The back of a robot's torso is a curved ABS hatch that technicians take off often. This part is bonded inside it near its lower end and carries it on a steel rack. Datum is the rack's rear face and its middle line. The rack is 5 mm thick and has two M5 threads, 45 mm to each side, at one height. The hatch's inside lies about 51 mm behind the rack in the middle and 48 mm at the threads, and has an 11 mm hole opposite each thread.

The screws are worked from outside, and their heads shouldn't stand out of the hatch. If someone leans on the hatch with 250 N, the force should reach the rack without bending the skin between the two points. Stay within 30 mm of height. Damp air, -10 to 50 °C. 100 needed a year.

Two pillars do the work: each stands on the rack around its thread and ends against the hatch. They are 22 mm across with a 5.5 mm hole, so 125 N presses on 356 mm² with 0.35 MPa. A screw can be tightened without drawing the skin inward, but only to 1 N m above the thread's own drag. That gives about 1 kN, or 30 MPa on the 33 mm² of PA12 under its 8.5 mm head. The 5.5 N m that is usual for an M5 in steel would press there with about 165 MPa and crush the seat, as PA12 yields near 45 MPa.

From the hatch side a 10 mm counterbore goes down to 40 mm from the rack. An M5 x 45 screw then fills the rack's 5 mm of thread, and its 5 mm head sits below the skin.

A web, 6 mm thick, joins the pillars along the hatch. It sets their distance when they are bonded, adds glue area and stiffens the skin between them. It starts 30 mm from the rack, so the space near the rack stays open.

The ends follow the hatch's curve with 0.2 mm for adhesive. That curved fit is why the piece is printed, in PA12.

CAD program (CadQuery, mm):

```python
"""Lower hatch block, drawn where it stands in the robot: x = 0 is the middle line, y = 145 the rack's rear face, and z = 730 the screws' height.
The hatch lies toward +y, and z points up. TORSO shapes the hatch."""

import math
import cadquery as cq

WALL = 4            # formed ABS covers
BOND = 0.2          # glue line
TORSO = (
    (505, 0.15, 235, -284, 292, -45, 2.2, 2.2, 2.1, 2.1),
    (570, 0.13, 229, -254, 226, -45, 2.2, 2.2, 2.1, 2.1),
    (640, 0.04, 229, -216, 198, -40, 2.2, 2.2, 2.1, 2.1),
    (715, 0, 238, -226, 198, -45, 2.6, 2.2, 2.1, 2.1),
    (790, 0, 247, -214, 205, -40, 3.3, 2.3, 2.1, 2.1),
    (880, 0, 256, -173, 220, -12, 4.2, 2.3, 2.1, 2.1),
    (1000, 0, 267, -120, 246, 28, 5, 2.3, 2.1, 2.1),
    (1110, 0, 277, -76, 270, 64, 5.5, 2.3, 2.1, 2.1),
    (1200, 0, 285, -42, 290, 92, 5.5, 2.3, 2.1, 2.1),
    (1280, 0, 292, -12, 308, 116, 5.5, 2.3, 2.1, 2.1),
)
SPINE_Y = 110
SPINE_D = 60
RACK_T = 5
RACK_REAR = SPINE_Y + SPINE_D / 2 + RACK_T
CLEAR = {3: 3.4, 4: 4.5, 5: 5.5, 6: 6.6, 8: 9}          # clearance holes

HATCH_SCREW_X, HATCH_SCREW_Z, HATCH_SEAT_Y = 45, 730, 185


def blend(rows, level):
    """The row at a fractional level, on the cubic B-spline that the rows control."""
    k = max(0, min(int(level), len(rows) - 2))
    t = level - k
    b, c = rows[k], rows[k + 1]
    a = rows[k - 1] if k else [2 * p - q for p, q in zip(b, c)]
    d = rows[k + 2] if k + 2 < len(rows) else [2 * q - p for p, q in zip(b, c)]
    weights = (1 - t) ** 3, 3 * t ** 3 - 6 * t * t + 4, -3 * t ** 3 + 3 * t * t + 3 * t + 1, t ** 3
    return [sum(w * v for w, v in zip(weights, column)) / 6 for column in zip(a, b, c, d)]


def on_skin(rows, turn, level):
    """A point of a body; turn runs from 0 at the front over 90 at the left flank to 180 at the rear."""
    z, rise, half, front, rear, mid, *powers = blend(rows, level)
    s, c = math.sin(math.radians(turn)), math.cos(math.radians(turn)) * (rear - front) / 2
    p, q, reach = (*powers[:2], mid - front) if c > 0 else (*powers[2:], rear - mid)
    u, v = abs(s), abs(c) / reach
    r = 1 / max(u, v)
    for _ in range(7):
        r -= r * ((r * u) ** p + (r * v) ** q - 1) / (p * (r * u) ** p + q * (r * v) ** q)
    x, y = half * r * u, mid - r * c
    return cq.Vector(math.copysign(x, s), y, z + rise * y)


def under_skin(rows, turn, level, depth):
    """The point that lies depth under the skin."""
    across = on_skin(rows, turn + 0.01, level) - on_skin(rows, turn - 0.01, level)
    upward = on_skin(rows, turn, level + 0.001) - on_skin(rows, turn, level - 0.001)
    return on_skin(rows, turn, level) - across.cross(upward).normalized() * depth


def steps(start, end, pitch):
    count = max(4, round(abs(end - start) / pitch))
    return [start + (end - start) * k / count for k in range(count + 1)]


def net(rows, turns, levels, depth):
    """Points of the surface at a depth, a row for each level."""
    way = steps(*turns, 3)
    return [[under_skin(rows, turn, level, depth) for turn in way] for level in steps(*levels, 0.2)]


def section(points):
    curve = cq.Edge.makeSpline(points, parameters=list(range(len(points))))
    return cq.Wire.assembleEdges([curve, cq.Edge.makeLine(points[-1], points[0])])


def core(rows, turns, levels, depth):
    """The solid under a part of a body's skin, closed by a chord and two flat ends."""
    grid_points = net(rows, turns, levels, depth)
    for k in (0, -1):
        rise = blend(rows, levels[k])[1]
        mean = sum(p.z - rise * p.y for p in grid_points[k]) / len(grid_points[k])
        grid_points[k] = [cq.Vector(p.x, p.y, mean + rise * p.y) for p in grid_points[k]]
    return cq.Solid.makeLoft([section(row) for row in grid_points])


levels = (2.2, 4.2)
front_y = 320       # clear of the hatch
spots = [(0, HATCH_SCREW_X), (0, -HATCH_SCREW_X)]

front = cq.Workplane("ZX", origin=(0, front_y, HATCH_SCREW_Z))
web = front.rect(6, 2 * HATCH_SCREW_X).extrude(HATCH_SEAT_Y - 10 - front_y)

result = (
    front.pushPoints(spots)
    .circle(22 / 2)
    .extrude(RACK_REAR - front_y)
    .union(web)
    .intersect(cq.Workplane(obj=core(TORSO, (90, 270), levels, WALL + BOND)))
    .pushPoints(spots)
    .cboreHole(CLEAR[5], 10, front_y - HATCH_SEAT_Y, front_y - RACK_REAR)
)
```
